- Covers the back half of a seated robot's chest, and comes off to reach a USB hub.
- Datum: waist axis; x left, y back, z up, mm.
- Meets the front cover at y 0. There the outline is 146 wide from z 6 to 64, 114 at z 115 and 104 at the top, z 120. These widths run to sharp corners; the front cover's edges at z 115 and z 120 are rounded at 6.
- Frame pads lie 2.15 inside that outline, with 2.9 mm screws at (±73, 5, 30) and (±31, 5, 120).
- Sloping shoulder rods, shocks and leads leave each side between z 50 and 109, within 14 of y 0.
- The neck and its cords need x ±19, y up to 24, through the top. The neck's own cover stands 0.2 above the top, over x ±25 and y up to 34.
- Hub, plugs and cords reach back to y 48; cords enter from below.
- Light handling only, indoors. Yearly need: 5.

The seam's outline is given, so the freedom lies in the back. I bow it gently and let it reach y 65 low down and 53 near the top. That leaves clear space behind the cords, and a curved 2 mm wall is stiffer than a flat one.

The bottom is open for the cords. At the sides, half-slots run from z 46 to 112 and 16 mm forward to back. The front cover completes them, so the shell can be taken off straight backward without undoing an arm. Half of the neck's opening is cut in the same way.

Four screws hold it, two at the sides and two on top, all close to the seam where the frame is. The edge stops 0.15 mm short of y 0, so that the two covers do not force each other apart.

It is printed in PLA upside down on its flat top, with support where the slots and the slope need it.

CAD program (CadQuery, mm):

```python
"""Chest back shell."""

import cadquery as cq

WALL = 2
SLIP = 0.15
CLEAR_M3 = 3.4
CHEST_ROWS = [(6, 73, 65, 8, 15), (64, 73, 65, 8, 15), (115, 57, 53, 5, 14), (120, 52, 48, 5, 11)]
CHEST_SLOT = 16
CHEST_SLOT_Z = (46, 112)
CHEST_NECK = (20, 27)
CHEST_BLEND = 6
CHEST_PAIR = 5
CHEST_SIDE_Z = 30
CHEST_TOP_X = 31


def bowed(row, inset=0):
    """The chest's section: flat sides, a bowed front and back."""
    z, half, depth, bow, radius = row
    half, depth = half - inset, depth - inset
    sketch = cq.Sketch()
    for s in (1, -1):
        sketch = sketch.arc(
            (-s * half, s * (bow - depth)), (0.0, -s * depth), (s * half, s * (bow - depth))
        ).segment((s * half, s * (bow - depth)), (s * half, s * (depth - bow)))
    sketch = sketch.assemble().vertices().fillet(radius - inset).reset()
    return sketch.moved(cq.Location(cq.Vector(0, 0, z)))


def skin(rows, inset=0):
    """A body through the rows, with a crease at each."""
    return cq.Workplane("XY").placeSketch(*[bowed(row, inset) for row in rows]).loft(ruled=True)


def chest_back():
    """The back of the chest, with half of each shoulder's slot and of the neck's opening."""
    top = CHEST_ROWS[-1][0]
    roof = top - WALL
    body = (
        skin(CHEST_ROWS)
        .edges()
        .filter(lambda e: min(abs(e.Center().z - row[0]) for row in CHEST_ROWS[-2:]) < 0.1)
        .fillet(CHEST_BLEND)
    )
    body = body.cut(skin(CHEST_ROWS[:-1], WALL))
    body = body.cut(skin([CHEST_ROWS[-2], (roof, *CHEST_ROWS[-1][1:])], WALL))
    body = body.intersect(
        cq.Workplane("XY", origin=(0, SLIP, 0)).box(160, 80 - SLIP, 130, centered=(True, False, False))
    )

    low, high = CHEST_SLOT_Z
    slot = (
        cq.Workplane("XY")
        .box(35, 2 * CHEST_SLOT, high - low)
        .edges("|X")
        .fillet(4)
        .translate((62.5, 0, (low + high) / 2))
    )
    body = body.cut(slot).cut(slot.mirror("YZ"))

    neck = (
        cq.Workplane("XY", origin=(0, 0, roof - 1))
        .rect(2 * CHEST_NECK[0], 2 * CHEST_NECK[1])
        .extrude(130 - (roof - 1))
        .edges("|Z")
        .fillet(4)
    )
    body = body.cut(neck)

    side_screws = (
        cq.Workplane("YZ")
        .center(CHEST_PAIR, CHEST_SIDE_Z)
        .circle(CLEAR_M3 / 2)
        .extrude(80, both=True)
    )
    top_screws = (
        cq.Workplane("XY", origin=(0, 0, top - WALL - 1))
        .pushPoints([(s * CHEST_TOP_X, CHEST_PAIR) for s in (1, -1)])
        .circle(CLEAR_M3 / 2)
        .extrude(WALL + 1.5)
    )
    return body.cut(side_screws).cut(top_screws)


result = chest_back()
```
